A toy bucket's curved shell is approximated by flat boards between two side walls. Design the plain board used for three of its facets (4,500 a year).

The side walls are 44 mm apart and 3 mm thick. Their slots, 7.2 × 3.05 mm, are centred on a 27 mm radius, square to it, and follow each other every 48°.

The bucket carries 30 g of dried chickpeas, so neighbouring boards must leave no gap inside where one can wedge. They must not collide either, or the side walls won't close. Width of cut and board thickness vary by a few hundredths of a millimetre.

The width follows from the facets' geometry. With 3 mm board centred on 27 mm, the inner faces lie at 25.5 mm. Neighbours at 48° meet there when each is 2 × 25.5 × tan 24° = 22.7 mm wide. I take off 0.1 mm for kerf and board tolerance, which gives 22.6 mm. The inner edges then all but touch and give a chickpea nothing to wedge in, while the outer faces leave an open V. No bevel is needed, so a straight laser cut in MDF is enough.

Between shoulders the slat is 44 mm long, which sets the bucket's inside width. A 7 mm tab in the middle of each end enters the side wall and finishes flush, with a 0.4 mm lead-in, and is glued with PVA. The 0.3 N of load is no strain on a 3 mm board over this span.

The model, in FreeCAD:

```python
"""Bucket slat."""

from math import radians, tan

import FreeCAD as App
import Part
from FreeCAD import Vector

T = 3
SLOT_PLAY = 0.05
TAB_LEAD = 0.4
BUCKET_GAP = 44
SHELL_R = 27
SLAT_TURN = 48
SLAT_TAB = 7
SLAT_W = 2 * (SHELL_R - T / 2) * tan(radians(SLAT_TURN / 2)) - 2 * SLOT_PLAY


def tabbed(depth, gap, tab):
    """A cross plate between two side plates, with a shouldered tab through each."""
    half = tab / 2
    root = gap / 2
    side = [
        Vector(depth / 2, root, 0),
        Vector(half, root, 0),
        Vector(half, root + T - TAB_LEAD, 0),
        Vector(half - TAB_LEAD, root + T, 0),
        Vector(TAB_LEAD - half, root + T, 0),
        Vector(-half, root + T - TAB_LEAD, 0),
        Vector(-half, root, 0),
        Vector(-depth / 2, root, 0),
    ]
    points = side + [Vector(-p.x, -p.y, 0) for p in side]
    return Part.Face(Part.makePolygon(points + points[:1]))


profile = tabbed(SLAT_W, BUCKET_GAP, SLAT_TAB)
slat = profile.translated(Vector(0, 0, -T / 2)).extrude(Vector(0, 0, T))

result = slat
Part.show(result)
```
